This insulating plate steadies the top of a microphone's valve and carries the small parts round it. Origin: axis and underside.

Three struts at 60, 180 and 300° surround it. Their inner faces are 15.9 from the axis at the underside and lean outwards by 16°. An M1.6 screw, square to each strut, enters at height 1.64 and reaches 3.9 deep.

Through the plate pass, at (x, y):
- the valve in a sponge ring, squeezed into Ø12.4, at the centre;
- Ø1.8 swaged terminals: (−10.4, −2.7), (−4.2, 7.4), (8.7, 5), (8.7, −5);
- Ø0.6 leads: (0, −10.2), (−0.5, −7.6), (0, 8.5), (4.2, 7.4);
- wires up to Ø1.6: (−11.6, −6.2), (−6.9, −11), (−7.3, 5.6), (0, 11.5);
- a Ø4.4 resistor, cemented: (12, 0).

The glass may reach 90 °C, and the feed is 100 V DC. 300 a year.

Acrylic would soften beside glass at 90 °C, so the plate is clear polycarbonate, turned from rod, drilled in a jig and polished.

Its rim is turned to the struts' 16° cone, from Ø31.8 below to Ø34.4 above. The plate therefore seats on all three struts at one height, and the screws pull it up square.

The screws settle the thickness. Each thread rises inwards at 16° and is 4.5 deep, so that the screw doesn't bottom. In a 4.5 mm plate over 0.8 mm of plastic remains below its mouth and above its end.

The holes follow the wiring: Ø1.8 for the swaged terminals, Ø1 for the Ø0.6 leads, which then slip in easily one by one, Ø2 for insulated wires and Ø4.5 for the cemented resistor. The central Ø12.4 hole keeps the sponge squeezed round the valve.

CAD program (CadQuery, mm):

```python
"""Terminal plate."""

from math import cos, radians, sin, tan
import cadquery as cq

PITCH = {1.6: 0.35, 2: 0.4, 3: 0.5}
BOARD_THREAD = 4.5
COLLAR_D = 26
STRUTS = (60, 180, 300)
STRUT_T = 1.3
FLARE = 16
FLARE_Z = 16
TURRET_D = 1.8
BOARD_Z, BOARD_T, BOARD_SCREW_Z = 30.7, 4.5, 32
POSTS = {"supply": (-10.4, -2.7), "earth": (-4.2, 7.4), "bias": (8.7, 5), "backplate": (8.7, -5)}
STUBS = {"divider": (0, -10.2), "grid": (-0.5, -7.6), "feed": (0, 8.5), "filter": (4.2, 7.4)}  # leads that pass through the terminal plate
PASSES = {"supply": (-11.6, -6.2), "grid": (-6.9, -11), "earth": (-7.3, 5.6), "feed": (0, 11.5)}  # wires that do
STUB_HOLE = 1
PASS_HOLE = 2
LEAK_AT = (12, 0)
LEAK_D = 4.4
VALVE_HOLE = 12.4


def flare_r(z):
    """Outer radius of the struts at a height from the microphone's tilt pivot, which lies BOARD_Z below the plate's underside."""
    return COLLAR_D / 2 + (z - FLARE_Z) * tan(radians(FLARE))


def tapped(seat, d, depth):
    """A blind thread, with two pitches of core hole under it."""
    thread = seat.circle(d / 2).extrude(depth, both=True)
    core = seat.circle((d - PITCH[d]) / 2).extrude(-(depth + 2 * PITCH[d]))
    return thread.union(core)


BOARD_OUTSIDE = [(flare_r(BOARD_Z + z) - STRUT_T, z) for z in (0, BOARD_T)]
BOARD_SEAT = cq.Plane(
    origin=(flare_r(BOARD_SCREW_Z), 0, BOARD_SCREW_Z - BOARD_Z),
    xDir=(0, 1, 0),
    normal=(cos(radians(FLARE)), 0, -sin(radians(FLARE))),
)
BOARD_HOLES = {TURRET_D: list(POSTS.values()), STUB_HOLE: list(STUBS.values()), PASS_HOLE: list(PASSES.values()), LEAK_D + 0.1: [LEAK_AT]}

plate = (
    cq.Workplane("XZ")
    .polyline([*BOARD_OUTSIDE, (VALVE_HOLE / 2, BOARD_T), (VALVE_HOLE / 2, 0)])
    .close()
    .revolve(360, (0, 0, 0), (0, 1, 0))
)
for d, places in BOARD_HOLES.items():
    plate = plate.cut(cq.Workplane("XY").pushPoints(places).circle(d / 2).extrude(BOARD_T))

seat = cq.Workplane(BOARD_SEAT).workplane(offset=-STRUT_T * cos(radians(FLARE)))
board_thread = tapped(seat, 1.6, BOARD_THREAD)
for angle in STRUTS:
    plate = plate.cut(board_thread.rotate((0, 0, 0), (0, 0, 1), angle))

result = plate
```
